Each digit of a prosthetic hand swings up to 90° about a fixed steel blade. We need the bearing between that blade and the digit's hardened pin, 2.5 mm in diameter.

Take the blade's upper face as zero. The blade is 2.0 mm thick, with a ground 4.0 mm hole. The digit's two steel cheeks, which hold the pin, stand at +1.35 mm and −2.05 mm. A flat link moves in the space above the blade, and comes to 2.6 mm from the pin's axis when the digit is shut.

The part must:
- keep the blade from drifting up against the link;
- carry 200 N while turning, and 560 N standing still when an open fingertip is pushed back with 40 N;
- run with little play, wet or dry, and stay fixed in the blade.

Yearly need: 2,000.

A plain bush would guide the pin but let the blade wander sideways in its 3.4 mm slot. I add a flange 1.3 mm thick on the upper side. With the 2.0 mm blade it makes 3.3 mm, so only 0.1 mm of side play is left between the cheeks. The flange is 4.6 mm across, which keeps it 0.3 mm away from the link.

Phosphor bronze runs well on a hardened pin and does not rust. The press fit narrows the bore only inside the blade, and in the flange it stays wider. So the pin bears over 2.0 mm, and 560 N gives 560 / (2.5 × 2.0) = 112 MPa, which bronze still carries at rest.

The barrel is 4.03 mm in a 4.0 mm hole, a firm press fit, with a 0.2 mm lead-in. Pressing closes the bore, so I ream it to 2.57 mm beforehand to leave a running fit. It is turned from bar in one chucking, which keeps bore and barrel concentric.

The part in CadQuery (millimetres):

```python
"""Knuckle bush, drawn upside down: z = 0 is the blade's upper face, the flange lies below it and the barrel above."""

import cadquery as cq

JOINT_PIN = 2.5
PLAY = 0.03
BLADE_Z0, BLADE_Z1 = -1.65, 0.35  # the blade's lower and upper face, from the middle of the slot
BUSH_D, BUSH_FLANGE, BUSH_TIGHT = 4, 4.6, 0.03
LINK_SCREW = (1.6, 3, 3)
FORK_SLOT = 4.6
LINK_EYE = 2.5
BLADE_T = BLADE_Z1 - BLADE_Z0
STEPPED = {
    "knuckle_bush": (JOINT_PIN + PLAY + BUSH_TIGHT + 0.01, BUSH_D + BUSH_TIGHT, BLADE_T, BUSH_FLANGE, -BLADE_Z0 - BLADE_Z1),  # the bore closes as it is pressed in
    "link_spacer": (LINK_SCREW[0], LINK_EYE - PLAY, FORK_SLOT / 2 - BLADE_Z1 - 0.02, 4, FORK_SLOT / 2 + BLADE_Z1),
}
EDGE = 0.2


def turned(outline):
    """A round piece from its half section (radius, z)."""
    return cq.Workplane("XZ").polyline(outline).close().revolve(360, (0, 0), (0, 1))


name = "knuckle_bush"

bore, small, long, large, thick = STEPPED[name]

result = turned([(bore / 2, -thick), (large / 2, -thick), (large / 2, 0), (small / 2, 0), (small / 2, long - EDGE), (small / 2 - EDGE, long), (bore / 2, long)])
```
